This is the last joint's housing on a 6 kg robot arm. It bends ±130° between two fork cheeks 70 mm apart, and holds a pair of mitre gears in grease. Origin: where the bend axis (y) and the tool axis (x) cross.

- y = −31: bend reducer's output, 48 mm across, six M4 threads on a 26 mm circle, one 4 mm pin between two of them, pressed into this part up to a collar 5.5 mm across and 1.5 mm thick. Peak 43 N m.
- y = +33: flange of the cross shaft's carrier, pilot 34 mm, four M3 on a 42 mm circle.
- x = 42: flange of the tool shaft's housing, 49 mm across, pilot 34 mm reaching to x = 28.5, four M3 on a 42 mm circle.
- x = 63: tool reducer, 66 mm across, pilot 50 mm, eight M3 on a 59 mm circle.
- z = 0, on the +y side, with both joints at zero: 4 mm notches in the fork's cheek, from x = 50 outward, and in the tool flange's rim.

The gears need 34 mm of free diameter along both axes. Grease must be renewable. Keep it light; 600 a year.

Two crossing barrels follow from the axes. I cast them in A356 round one core, which forms the gear room and leaves little to machine. The cross barrel is 70 mm in diameter and 66 mm wide, so it clears each cheek by 2 mm. The front one widens to 66 mm at the tool reducer and keeps 7 to 8 mm of wall round the 50 mm bore.

Toward the bend reducer an 8 mm web closes the room. Its six M4 screws go in from the far side, through the 34 mm bore, before the shaft carrier closes it; on a 26 mm circle their heads just fit. The peak asks for 43 / 0.013 = 3.3 kN of grip. Six screws at 4 kN and a friction of 0.15 give 3.6, with the pin behind them.

Every seat is a bore with a flat face, machined after casting. M6 threads at top and bottom let grease in and out. A notch beside the reducer's seat sets the zero of bend and twist.

CAD program (CadQuery, mm):

```python
"""Wrist body."""

import math
import cadquery as cq

PITCH = {3: 0.5, 6: 1}
TAP_DRILL = {3: 2.5, 6: 5}
CLEAR = {4: 4.5}
POINT = 140  # drill point
STOCK = 3  # spot faces clear twice this height; the casting itself leaves about 2 to machine
MARK = 4  # zero notches: with the axis at zero, a key of this width lies in both of a pair

# flat strain wave unit with input shaft, size 17
WRIST_GEAR_OUT, WRIST_GEAR_OUT_CIRCLE, WRIST_GEAR_OUT_COUNT = 48, 26, 6
# slim unit, whose wave generator is keyed on the twist shaft
TWIST_GEAR_OD, TWIST_GEAR_CIRCLE, TWIST_GEAR_COUNT, TWIST_GEAR_M, TWIST_GEAR_BACK = 66, 59, 8, 3, 50

SMALL_DOWEL = (4, 12)
DIAMOND_SINK = (6, 1.6)
WRIST_HALF, WRIST_BARREL, WRIST_NECK, WRIST_FACE, WRIST_ROOM = 33, 35, 31, 63, 22
WRIST_PILOT_DEPTH = 2
WRIST_WEB = 8
WRIST_BORE_D = 34
WRIST_BORE_DEPTH = 2 * WRIST_HALF - WRIST_PILOT_DEPTH - WRIST_WEB
WRIST_NOSE_DEPTH = 21
WRIST_THROAT_DEPTH = 22
TRUNNION_CIRCLE = 42

# Machined faces; each looks out of the metal
WRIST_PILOT = cq.Workplane("XZ", origin=(0, -WRIST_HALF, 0))
WRIST_BORE = cq.Workplane(cq.Plane((0, WRIST_HALF, 0), (1, 0, 0), (0, 1, 0)))
WRIST_NOSE = cq.Workplane("YZ", origin=(WRIST_FACE, 0, 0))
WRIST_THROAT = cq.Workplane("YZ", origin=(WRIST_FACE - WRIST_NOSE_DEPTH, 0, 0))
WRIST_INLET = cq.Workplane("XY", origin=(0, 0, WRIST_BARREL - 1))  # for grease
WRIST_OUTLET = cq.Workplane(cq.Plane((0, 0, 1 - WRIST_BARREL), (1, 0, 0), (0, 0, -1)))


def turned(points):
    """A solid from half a section, (radius, height) about z."""
    return cq.Workplane("XZ").polyline(points).close().revolve(360, (0, 0, 0), (0, 1, 0)).val()


def threads(places, m, depth):
    """Tapped holes with their drill points."""
    r = TAP_DRILL[m] / 2
    deep = depth + 3 * PITCH[m]
    cutter = turned([
        (0, 0), (m / 2, 0), (m / 2, -depth), (r, -depth), (r, -deep),
        (0, -deep - r / math.tan(math.radians(POINT / 2))),
    ])
    return places.eachpoint(lambda loc: cutter.moved(loc), True)


def bore(place, d, depth, lead=0.5):
    """A machined bore with a flat floor; lead is its chamfer."""
    cutter = turned([(0, 0), (d / 2 + lead, 0), (d / 2, -lead), (d / 2, -depth), (0, -depth)])
    return place.pushPoints([(0, 0)]).eachpoint(lambda loc: cutter.moved(loc), True)


# Casting: barrel along y, neck along x
end, rim = WRIST_HALF + 2, TWIST_GEAR_OD / 2
barrel = (
    cq.Workplane("XY")
    .polyline([
        (0, -end), (WRIST_BARREL - 5, -end), (WRIST_BARREL - 1, 4 - end), (WRIST_BARREL, 0),
        (WRIST_BARREL - 1, end - 4), (WRIST_BARREL - 5, end), (0, end),
    ])
    .close()
    .revolve(360, (0, 0, 0), (0, 1, 0))
)
neck = (
    cq.Workplane("XY")
    .polyline([
        (0, 0), (0, WRIST_NECK), (WRIST_FACE - 26, WRIST_NECK), (WRIST_FACE - 18, rim),
        (WRIST_FACE + 2, rim), (WRIST_FACE + 3.5, 0),
    ])
    .close()
    .revolve(360, (0, 0, 0), (1, 0, 0))
)

# Core
r = WRIST_BORE_D / 2 - 2
room = (
    cq.Workplane("XY")
    .polyline([
        (0, 1 - WRIST_ROOM), (WRIST_ROOM + 2, 1 - WRIST_ROOM), (WRIST_ROOM + 5, 4 - WRIST_ROOM),
        (WRIST_ROOM + 5, WRIST_ROOM - 4), (WRIST_ROOM + 2, WRIST_ROOM - 1), (r, WRIST_ROOM - 1),
        (r, WRIST_HALF), (r - 1, WRIST_HALF + 20), (0, WRIST_HALF + 20),
    ])
    .close()
    .revolve(360, (0, 0, 0), (0, 1, 0))
)
floor = WRIST_FACE - WRIST_NOSE_DEPTH + 2
passage = (
    cq.Workplane("XY")
    .polyline([
        (10, 0), (10, r), (floor, r), (floor, WRIST_ROOM + 1),
        (WRIST_FACE + 28, WRIST_ROOM + 1), (WRIST_FACE + 30, 0),
    ])
    .close()
    .revolve(360, (0, 0, 0), (1, 0, 0))
)

wrist = barrel.union(neck).cut(room.union(passage))

# Machined lands
for place, d in ((WRIST_PILOT, 2 * WRIST_BARREL), (WRIST_BORE, 2 * WRIST_BARREL), (WRIST_NOSE, TWIST_GEAR_OD + 10)):
    wrist = wrist.cut(place.circle(d / 2).extrude(2 * STOCK))

# Bores
wrist = (
    wrist
    .cut(bore(WRIST_PILOT, WRIST_GEAR_OUT, WRIST_PILOT_DEPTH))
    .cut(bore(WRIST_BORE, WRIST_BORE_D, WRIST_BORE_DEPTH))
    .cut(bore(WRIST_NOSE, TWIST_GEAR_BACK, WRIST_NOSE_DEPTH))
    .cut(bore(WRIST_THROAT, WRIST_BORE_D, WRIST_THROAT_DEPTH))
)

# Screw holes through the web, and a dowel hole between two screws
bolt_holes = (
    WRIST_PILOT.workplane(offset=-WRIST_PILOT_DEPTH)
    .polarArray(WRIST_GEAR_OUT_CIRCLE / 2, 0, 360, WRIST_GEAR_OUT_COUNT)
    .circle(CLEAR[4] / 2)
    .extrude(-(WRIST_WEB + 1))
)
dowel_at = (
    WRIST_PILOT.workplane(offset=-WRIST_PILOT_DEPTH - DIAMOND_SINK[1])
    .polarArray(WRIST_GEAR_OUT_CIRCLE / 2, -180 / WRIST_GEAR_OUT_COUNT, 360, 1)
)
dowel_sink = dowel_at.circle(DIAMOND_SINK[0] / 2).extrude(DIAMOND_SINK[1])
dowel_hole = dowel_at.circle(SMALL_DOWEL[0] / 2).extrude(-WRIST_WEB)  # H7
wrist = wrist.cut(bolt_holes).cut(dowel_sink).cut(dowel_hole)

# Tapped holes; the twist unit's screws stand clear of the zero notch
wrist = (
    wrist
    .cut(threads(WRIST_BORE.polarArray(TRUNNION_CIRCLE / 2, 45, 360, 4), 3, 9))
    .cut(threads(WRIST_THROAT.polarArray(TRUNNION_CIRCLE / 2, 45, 360, 4), 3, 7))
    .cut(threads(
        WRIST_NOSE.polarArray(TWIST_GEAR_CIRCLE / 2, 180 / TWIST_GEAR_COUNT, 360, TWIST_GEAR_COUNT),
        TWIST_GEAR_M, 8,
    ))
)
for place in (WRIST_INLET, WRIST_OUTLET):
    wrist = wrist.cut(place.circle(12 / 2).extrude(3)).cut(threads(place.pushPoints([(0, 0)]), 6, 9))

# Zero notch, for bend and twist
mark_long, mark_depth = 15, 2
wrist_mark = (
    cq.Workplane("XZ", origin=(WRIST_FACE - 11 + mark_long / 2, TWIST_GEAR_OD / 2 + 1, 0))
    .slot2D(mark_long + MARK, MARK)
    .extrude(mark_depth + 1)
)
wrist = wrist.cut(wrist_mark)

result = wrist
```
